A cat toy car needs one cover that closes its charging port and works its power key. It must stay attached when the owner opens the port.

Positions run along the car from the recess's centre; depths count from the recess floor.

- Recess in the side panel: 17.7 x 12.1 mm, round-ended, 0.8 deep, with a nail scoop reaching 0.8 past its front end.
- USB-C mouth, 8.34 x 2.56 mm, long side upright: 4.3 forward, level with the floor.
- Key, 6 mm square: 2.4 rearward. Its button top is 1.2 deep and moves 0.25 at 2.6 N. The panel's window over it, 8.4 x 9 mm, ends 7.1 rearward, squared off 7 mm high.
- The panel's back is 1.0 deep.
- Behind the panel, two 1.9 mm posts: 5.9 rearward, 6.3 above and below centre. A circuit board closes their ends, 5.5 deep.

Claws will pull at it. Yearly need: 200,000.

One piece must be lid, button and hinge, so it has to bend far and spring back: silicone, compression moulded, which also peels off the steel between pad and foot.

The visible pad is 17.6 x 12 mm and 1.2 thick, standing 0.4 mm proud. Under it a plug 0.3 mm larger than the USB mouth squeezes in by 1 mm, with a chamfered tip. A 2.4 mm plunger ends 0.2 mm above the key, so the pad does not hold it down at rest.

At the front the underside is cut back to a 0.7 mm lip, which a nail can lift over the scoop.

At the rear a 1.4 x 7 mm strap runs through the window's end to a foot 1.4 mm thick. Two holes fit the foot over the posts, and the board shuts it in. A notch lets it pass the key. At about 7 MPa the strap tears near 1.4 x 7 x 7 = 69 N.

The model, in CadQuery:

```python
"""Pad. x runs rearward, y upward and z outward; the recess's centre lies at x = -31.5, y = 22.5, and its floor at z = 19.2."""

import math
import cadquery as cq

NOSE_X = -31.5
MID_Z = 22.5
FLANK = 20
DRAFT = 0.6
GAP = 0.1  # the plunger ends twice this above the key
PANEL_T = 1.8
PAD_L, PAD_H, PAD_T, PAD_SUNK = 17.6, 12, 1.2, 0.8
LIP_T = 0.7
USB_X, KEY_X = -35.8, -29.1  # behind the pad
FLAP_SQUEEZE = 0.3
STRAP_X, STRAP_T, STRAP_W = -25.1, 1.4, 7  # the pad's strap through the panel; it tears at about 70 N
FOOT_W, ANCHOR_D, ANCHOR_X, ANCHOR_PITCH = 5, 2, -25.6, 12.6  # its foot lies on two posts, which the port board shuts
USB_MOUTH = (8.34, 2.56)
USB_H = 5.5
SWITCH_H = 4.3
PORT_Y = FLANK - PAD_SUNK - USB_H  # the port board's front
UP = (True, True, False)
SLOPE = math.tan(math.radians(DRAFT))
ANCHORS = [(ANCHOR_X, MID_Z + side * ANCHOR_PITCH / 2) for side in (-1, 1)]


def peg(x, y, d, root, tip):
    """A round post or core pin along z: d at its tip, with draft toward its root."""
    long = abs(tip - root)
    return cq.Solid.makeCone(
        d / 2 + long * SLOPE, d / 2, long, cq.Vector(x, y, root), cq.Vector(0, 0, tip - root)
    )


seat, back = FLANK - PAD_SUNK, FLANK - PANEL_T

pad = (
    cq.Workplane("XY", origin=(NOSE_X, MID_Z, seat))
    .slot2D(PAD_L, PAD_H)
    .extrude(PAD_T)
    .faces(">Z")
    .edges()
    .fillet(0.4)
)

# plugs the USB Type-C mouth
plug = (
    cq.Workplane("XY", origin=(USB_X, MID_Z, seat))
    .slot2D(USB_MOUTH[0] + FLAP_SQUEEZE, USB_MOUTH[1] + FLAP_SQUEEZE, 90)
    .extrude(-1)
    .faces("<Z")
    .edges()
    .chamfer(FLAP_SQUEEZE)
)

plunger = peg(KEY_X, MID_Z, 2.4, seat, PORT_Y + SWITCH_H + 2 * GAP)  # plunger on the switch

# lip for a nail
lip = cq.Workplane("XY", origin=(NOSE_X - PAD_L / 2, MID_Z, seat)).box(
    2 * PAD_T, PAD_H, PAD_T - LIP_T, centered=UP
)

strap = (
    cq.Workplane("XY", origin=(STRAP_X, MID_Z, back))
    .box(STRAP_T, STRAP_W, seat - back, centered=UP)
    .edges("|Z")
    .fillet(0.5)
)

# The pad's foot behind the panel; it passes round the switch.
switch_notch = (
    cq.Workplane("XY", origin=(STRAP_X - STRAP_T / 2 - FOOT_W / 2, MID_Z, back - STRAP_T))
    .box(FOOT_W, STRAP_W, STRAP_T, centered=UP)
    .edges("|Z")
    .fillet(0.5)
)
anchor_holes = (
    cq.Workplane("XY", origin=(0, 0, back))
    .pushPoints(ANCHORS)
    .circle(ANCHOR_D / 2)
    .extrude(-STRAP_T)
)
foot = (
    cq.Workplane("XY", origin=(ANCHOR_X, MID_Z, back))
    .slot2D(ANCHOR_PITCH + FOOT_W, FOOT_W, 90)
    .extrude(-STRAP_T)
    .cut(switch_notch)
    .cut(anchor_holes)
)

result = pad.union(plug).union(plunger).cut(lip).union(strap).union(foot)
```
